- Joins a prosthetic foot to a robot's shank and gives the ankle actuator its lever.
- Datum: ankle axis, mid-width; rearward and up are positive.
- Shank end: 38 mm wide, 34 mm fore and aft, rounded to 17 mm radius below and 22 mm high above the axis. Its bearings' inner rings measure 41 mm over both and take a 10 mm pin.
- Actuator: rod eye 11.8 mm wide with an 8 mm pin, 60 mm behind the axis, pushing and pulling roughly upright with up to 1,200 N.
- Foot adapter: top face at −30 mm, 48 mm square, four M6 threads on a 36 mm square. Its screws go in from above, heads 10.5 mm across and 3.3 mm high.
- Motion: 20° each way.
- Two per year.

One milled piece of 7075 serves as foot mount, hinge and lever, with no joint between them to work loose.

Two 5 mm cheeks stand 50 mm apart. The adapter's screw heads span 36 + 10.5 = 46.5 mm, so they fit between. The 8 mm floor lies at −22 mm, 5 mm under the shank's rounded end, which leaves room for the 3.3 mm heads.

Toward the rear the cheeks run on as the lever, 28 mm high. Each carries 600 N at 60 mm. Where the lever begins, 31 mm behind the axis, that gives 600 × 29 / 653 = 27 MPa.

A front wall ties the cheeks together. Its inner face, 25 mm ahead of the axis, clears the tilted shank by about 2.5 mm at 20°. Both pin holes are reamed 0.02 mm under size, in line, before the pocket is cut, so the pins press in.

The part in build123d (millimetres):

```python
"""Ankle block. Carries the foot; its cheeks run back as the actuator's lever."""

from build123d import *

LEAD_IN = 0.5
DOWEL_GRIP = 0.02
CLEAR = {3: 3.4, 4: 4.5, 5: 5.5, 6: 6.6, 10: 11}
PIN_D = 8
LEVER = 60
ANKLE_PIN_D = 10
BLOCK_W, BLOCK_CHEEK_T, BLOCK_BASE_Z, BLOCK_BASE_T, ADAPTER_XY = 60, 5, -30, 8, 18  # four-hole prosthetic adapter, M6 on 36 square
BLOCK_OUTLINE = [(72, 14, 1), (-30, 14, 12), (-30, BLOCK_BASE_Z, 6), (27, BLOCK_BASE_Z, 3), (31, -14, 8.5), (72, -14, 1)]
BLOCK_POCKET_R = 6.5
DOWN = (Align.CENTER, Align.CENTER, Align.MAX)
CUT = Mode.SUBTRACT


def on(point, normal, x=None):
    """A place on a face, with Z pointing out of it."""
    return Plane(point, x_dir=x, z_dir=normal).location


def square_of(half):
    return [(half, half), (-half, half), (-half, -half), (half, -half)]


def bore(d, depth):
    Cylinder(d / 2, depth, align=DOWN, mode=CUT)


def lead_in(depth_d, size=LEAD_IN):
    """Chamfers the mouth of a bore."""
    Cone(depth_d / 2, depth_d / 2 + size, size, align=DOWN, mode=CUT)


def outline(corners, plane=Plane.XY):
    """A sketch through corners (x, y) or (x, y, radius)."""
    with BuildSketch() as sketch:
        points = [c[:2] for c in corners]
        area = sum(a[0] * b[1] - a[1] * b[0] for a, b in zip(points, points[1:] + points[:1]))
        Polygon(*(points if area > 0 else points[::-1]), align=None)
        for x, y, *radius in corners:
            if radius and radius[0]:
                fillet(sketch.vertices().sort_by_distance((x, y, 0))[0], radius[0])
    return plane * sketch.sketch


BLOCK_INSIDE = BLOCK_W / 2 - BLOCK_CHEEK_T

floor = BLOCK_BASE_Z + BLOCK_BASE_T
rounded = lambda half, r, z: outline([(half, 80), (-half, 80), (-half, -half, r), (half, -half, r)], Plane.XY.offset(z))
with BuildPart() as block:
    extrude(outline(BLOCK_OUTLINE, Plane.YZ), BLOCK_W / 2, both=True)
    extrude(rounded(BLOCK_W / 2, BLOCK_POCKET_R + BLOCK_CHEEK_T, BLOCK_BASE_Z), 50, mode=Mode.INTERSECT)
    extrude(rounded(BLOCK_INSIDE, BLOCK_POCKET_R, floor), 40, mode=CUT)
    with Locations(*[(x, y, floor) for x, y in square_of(ADAPTER_XY)]):
        bore(CLEAR[6], BLOCK_BASE_T)
    for y, d in ((0, ANKLE_PIN_D), (LEVER, PIN_D)):
        with Locations(on((BLOCK_W / 2, y, 0), (1, 0, 0))):
            bore(d - DOWEL_GRIP, BLOCK_W)
            lead_in(d - DOWEL_GRIP)

result = block.part
```
